This spindle turns a tool, or the head, of a show robot, and lets the cable through its middle.

Datum is the front face of the front bearing; plus is toward the tool. Two 6006 bearings (30 × 55 × 13) lie from −13 to 0 and from −48 to −35, with a loose sleeve between their inner rings. The stack must be clamped from behind, where there is 20 mm of room. The motor's pinion has 20 teeth of module 2 from +3 to +15, 68 mm off the axis. A guard with a 70 mm hole covers the gears up to +19. The tool's plate rests at +24; it is 9.5 thick, bored 30, with four M6 clearance holes on a 50 mm circle. A 16 mm cable plug must pass.

Loads are 36 N·m of torque at peak and 60 N·m of tilt in a hard stop. Three a year.

Wheel, journal and tool flange in one piece save a key and keep them concentric. It is turned from C45, threaded and hobbed.

With a 20-tooth pinion at 68 mm centres, the wheel has 48 teeth. At 36 N·m the tooth force is 36 / 0.048 = 750 N, about 80 MPa at the root of a 12 mm face.

The bore is 18 mm, so the plug passes and the 30 mm journal keeps a 6 mm wall. In a hard stop, 60 N·m on 2,300 mm³ is 26 MPa. A 37 mm collar bears on the inner ring only. The tail ends at −58 and is threaded M30 × 1.5 for a self-locking bearing locknut, which clamps rings and sleeve. A plain one won't do, as the tail has no slot for a tab washer.

A 68 mm boss clears the guard and carries the plate on a 29.94 mm spigot. Its four M6 threads run right through, so no chips stay in them.

CAD program (CadQuery, mm):

```python
"""Turntable spindle. Its tail is threaded M30 x 1.5 for a self-locking KM6 locknut."""

import math
import cadquery as cq

PILOT_PLAY = 0.06
LEAD_IN = 0.5

BACKLASH = 0.2
TABLE_BEARING = (30, 55, 13)  # 6006
TABLE_L = 48
TABLE_MODULE = 2
WHEEL_TEETH = 48
WHEEL_FACE = (3, 15)
TABLE_FACE, TABLE_BOSS, TABLE_PILOT, TABLE_BORE, TABLE_SCREWS = 24, 68, 30, 18, 50


def teeth(module, count, z0, z1):
    """Involute spur teeth at 20 degrees, one of them on +x."""
    pitch, pressure = module * count / 2, math.radians(20)
    base, tip, root = pitch * math.cos(pressure), pitch + module, pitch - 1.25 * module
    middle = (root + tip) / 2

    def involute(angle):
        return math.tan(angle) - angle

    def half(r):
        return (math.pi * module / 2 - BACKLASH) / (2 * pitch) + involute(pressure) - involute(math.acos(base / r))

    def point(r, side, k):
        angle = 2 * math.pi * k / count + side * half(r)
        return r * math.cos(angle), r * math.sin(angle)

    wheel = cq.Workplane("XY", origin=(0, 0, z0)).moveTo(*point(root, -1, 0))
    for k in range(count):
        wheel = (
            wheel.threePointArc(point(middle, -1, k), point(tip, -1, k))
            .lineTo(*point(tip, 1, k))
            .threePointArc(point(middle, 1, k), point(root, 1, k))
        )
        if k < count - 1:
            wheel = wheel.lineTo(*point(root, -1, k + 1))
    return wheel.close().extrude(z1 - z0)


SPINDLE_END = -TABLE_L - 10

result = (
    cq.Workplane("XY", origin=(0, 0, SPINDLE_END))
    .circle(TABLE_BEARING[0] / 2)
    .extrude(-SPINDLE_END)
    .faces("<Z").edges().chamfer(1.2)
    .faces(">Z").workplane()
    .circle(37 / 2)
    .extrude(WHEEL_FACE[0])
    .faces(">Z").workplane()
    .circle(TABLE_BOSS / 2)
    .extrude(TABLE_FACE - WHEEL_FACE[0])
    .faces(">Z").edges().chamfer(LEAD_IN)
    .faces(">Z").workplane()
    .circle((TABLE_PILOT - PILOT_PLAY) / 2)
    .extrude(4)
    .faces(">Z").edges().chamfer(LEAD_IN)
    .union(teeth(TABLE_MODULE, WHEEL_TEETH, *WHEEL_FACE))
    .faces(">Z").workplane()
    .hole(TABLE_BORE)
    .faces("<Z or >Z").edges(cq.selectors.RadiusNthSelector(0)).chamfer(1)
    .faces(">Z").workplane()
    .polarArray(TABLE_SCREWS / 2, 45, 360, 4)
    .hole(6)
)
```
